- What it does: fixed axle for a track roller that turns on two 6204 bearings (20 × 47 × 14 mm).
- Measured from the roller's middle, each way: bearing from 31 to 45 mm, then a loose spacer ring (bore 20.1 mm, outside 30 mm) from 45 to 54.6 mm, then the beam wall at 55 mm.
- One M12 screw runs through everything and draws the walls together with 38 kN. That force must pass through spacers and inner rings, so they can't creep.
- The inner rings measure 28.6 mm outside; nothing may rub on the outer rings.
- Worst load: 3 kN on one roller, when a stone lifts one side of the machine.
- Mud and water outside the seals.
- Needed: 80 a year.

The clamp force decides this shape. A plain 20 mm pin would leave the inner rings nothing to be squeezed against, so the axle has a 28 mm shoulder, 62 mm long, between the bearings. It stays inside the 28.6 mm inner ring. The ring's bore has 1 mm corners and the shoulder a 0.5 mm chamfer, so they touch only from 22 to 27 mm across, on about 192 mm². There 38 kN presses with 198 MPa, which C45 takes.

The axle is 108.8 mm long and the stack on it 109.2 mm. That 0.4 mm makes sure the screw clamps the spacers and not the axle's ends.

The seats are turned to 20.01 mm for a light press fit, and a 12.5 mm bore passes the screw. With 1.5 kN at each bearing, 17 mm from the wall, the hollow section bends at only 38 MPa. It is turned from bar and zinc-plated, with the seats masked.

CAD program (CadQuery, mm):

```python
"""Roller axle."""

import cadquery as cq

ROLLER_WIDTH = 104
WHEEL_BEARING, SEAL_WIDTH, WHEEL_SPACER = (20, 47, 14), 7, (30, 9.6)  # 6204-2RS behind a lip seal that runs on a spacer
AXLE_SHOULDER = 28
AXLE_BORE = 12.5
AXLE_SHORT = 0.4
PRESS = 0.01


def sleeve(d, bore, half, edge=0.5):
    """A ring along z, with chamfered ends."""
    return (
        cq.Workplane("XY", origin=(0, 0, -half))
        .circle(d / 2)
        .circle(bore / 2)
        .extrude(2 * half)
        .faces("<Z or >Z")
        .edges()
        .chamfer(edge)
    )


wheel_width = ROLLER_WIDTH

axle = sleeve(WHEEL_BEARING[0] + PRESS, AXLE_BORE, wheel_width / 2 - SEAL_WIDTH + WHEEL_SPACER[1] - AXLE_SHORT / 2)
shoulder = sleeve(AXLE_SHOULDER, 16, wheel_width / 2 - SEAL_WIDTH - WHEEL_BEARING[2])

result = axle.union(shoulder)
```
